A vertical shaft joins a gear and a rotor in a flying toy. Depths are measured down from the top face of the upper bush.
- Two bronze bushes, bore 2.04 mm: one from 0 to 3, the other from 11.9 to 14.9.
- Gear: bore 1.67 mm with a 0.3 mm lead-in at the top, hub from 15.3 to 19.3. It must come to rest at that depth, 0.4 mm under the lower bush.
- Rotor: blind bore 1.46 mm, from 23.5 to 29.0.
- The shaft goes in from above; gear and rotor are pressed on from below.
- At rest the shaft must not drop out. In flight the gear bears on the lower bush.
- Torque 6 mN m, 6,000 rpm, dry indoor air.
- 300,000 a year.

At 300,000 a year a stepped pin is cheaper to head from wire than to turn, as long as it is thickest at one end. The order of assembly gives just that shape. The material is stainless steel 304, drawn to the journal's 2 mm.

Below the journal the shaft steps down to 1.7 mm for the gear and 1.5 mm for the rotor. Both seats are knurled after heading. Each passes freely through the bores above it, so no press fit is scraped on the way in.

The step from 2 to 1.7 mm is a 45 degree shoulder. The gear's lead-in seats on it, which sets the 0.4 mm of float without a gauge. A head of 3.2 mm diameter and 0.6 mm height rests on the upper bush and carries the shaft when the toy stands still. It also gives the press something to push against.

At the thinnest part, 6 N mm makes 16 x 6 / (π x 1.5³) = 9 MPa of shear.

CAD program (build123d, mm):

```python
"""Rotor shaft. Knurled under the rotor and the gear; the knurls are drawn smooth"""

from build123d import *

GEAR_PRESS = 0.03
LEAD_IN = 0.3
GEAR_HUB_L = 4
JOURNAL_D, GEAR_SEAT_D, ROTOR_SEAT_D = 2, 1.7, 1.5  # each knurl passes freely through what sits above it
SHAFT_Z, HEAD_D, HEAD_H, END_FLOAT = 14, 3.2, 0.6, 0.4
BUSH_FLANGE_H = 0.5
FLOOR_Z = 28.6
SLEEVE_TOP = 42.5
HEAD_Z = SLEEVE_TOP + BUSH_FLANGE_H  # at rest the shaft hangs by its head; in flight the gear's hub bears on the lower bush
GEAR_Z = FLOOR_Z - BUSH_FLANGE_H - END_FLOAT - GEAR_HUB_L
ROTOR_Z = 12.5
HUB_H = 7


def shaft_profile():
    """(r, z) from the rotor's end up to the head."""
    rotor, gear, journal = ROTOR_SEAT_D / 2, GEAR_SEAT_D / 2, JOURNAL_D / 2
    step, head = ROTOR_Z + HUB_H + 0.5 - SHAFT_Z, HEAD_Z - SHAFT_Z
    shoulder = GEAR_Z + GEAR_HUB_L - LEAD_IN + GEAR_PRESS / 2 - SHAFT_Z
    return [(0, 0), (rotor - 0.2, 0), (rotor, LEAD_IN), (rotor, step), (gear, step + LEAD_IN), (gear, shoulder), (journal, shoulder + journal - gear), (journal, head - 0.1), (journal + 0.1, head),
            (HEAD_D / 2, head), (HEAD_D / 2, head + HEAD_H - 0.2), (HEAD_D / 2 - 0.2, head + HEAD_H), (0, head + HEAD_H)]


with BuildPart() as shaft:
    with BuildSketch(Plane.XZ):
        Polygon(*shaft_profile(), align=None)
    revolve()

result = shaft.part
```
